A mobile robot's driven wheel hangs on a swinging arm, and this part anchors the inner of the arm's two pivot blocks to a chassis of 2 mm steel sheet. Take the middle of the block's two M6 screws as datum: they stand 30 mm apart fore and aft, and come up from below through 6.6 mm holes in the sheet. A steel rail's upright web stands on the same sheet, its face 31.1 mm outboard. From 5 mm outboard of the datum on, the sheet ends 24 mm behind it, at the wheel's bay; a guide passes through the sheet 40 mm ahead. The block pulls down with up to 400 N, which must reach the rail. It is an indoor machine; 600 are needed a year.

The pull acts 31 mm from the rail, so 400 N make 12.4 N m. A 52 mm wide strip of the 2 mm sheet alone would see about 360 MPa, more than S235 bears. I double it with a 6 mm plate, 52 x 62.2 mm, welded to sheet and rail. At the rail its rounded corners leave 42 mm of width, and the stress is about 49 MPa.

The same 6 mm give the two M6 threads one diameter of engagement, so no nut is needed on top. Laser cutting suits a flat S235 blank; the two holes are then drilled and tapped.

The outline sits 3 mm ahead of the screws' middle. Centred, it would overhang the wheel bay by 2 mm; shifted, it ends 1 mm short of the edge. It is the same on both sides of the line through its screws, so one piece serves left and right.

CAD program (build123d, mm):

```python
"""Pivot plate. Takes the inner pivot block's screws, and leads the arm's load into the rail."""

from build123d import *

SIDES = (-1, 1)  # left and right, or front and rear
CORNERS = [(i, j) for i in SIDES for j in SIDES]
RAIL_Y = 200
ARM_IN = 177
ARM_T = 25
ARM_OUT = ARM_IN + ARM_T
BUSH_FLANGE = 1
BLOCK_T = 14
BLOCK_SCREWS = 30
BLOCK_AT = (ARM_IN - BUSH_FLANGE - 0.1 - BLOCK_T, ARM_OUT + BUSH_FLANGE + 0.1)
PIVOT_PLATE_Y = BLOCK_AT[0] + BLOCK_T / 2
PIVOT_PLATE, PIVOT_PLATE_SHIFT = (52, 2 * (RAIL_Y - PIVOT_PLATE_Y), 6), -3  # doubles the chassis sheet from the inner pivot block to the rail


def grid(spans, about=(0, 0)):
    """The corners of a rectangle of holes, or the ends of a row."""
    return sorted({(about[0] + i * spans[0] / 2, about[1] + j * spans[1] / 2) for i, j in CORNERS})


def drill(plane, places, d, depth):
    """Holes from a plane into the piece that is being built, against the plane's normal."""
    for place in places:
        with Locations(plane.location * Pos(*place)):
            Cylinder(d / 2, depth, align=(Align.CENTER, Align.CENTER, Align.MAX), mode=Mode.SUBTRACT)


def level(z):
    return Plane.XY.offset(z)


with BuildPart() as plate:
    with BuildSketch():
        with Locations((PIVOT_PLATE_SHIFT, 0)):
            RectangleRounded(*PIVOT_PLATE[:2], 5)
    extrude(amount=PIVOT_PLATE[2])
    drill(level(PIVOT_PLATE[2]), grid((BLOCK_SCREWS, 0)), 6, PIVOT_PLATE[2])

result = plate.part
```
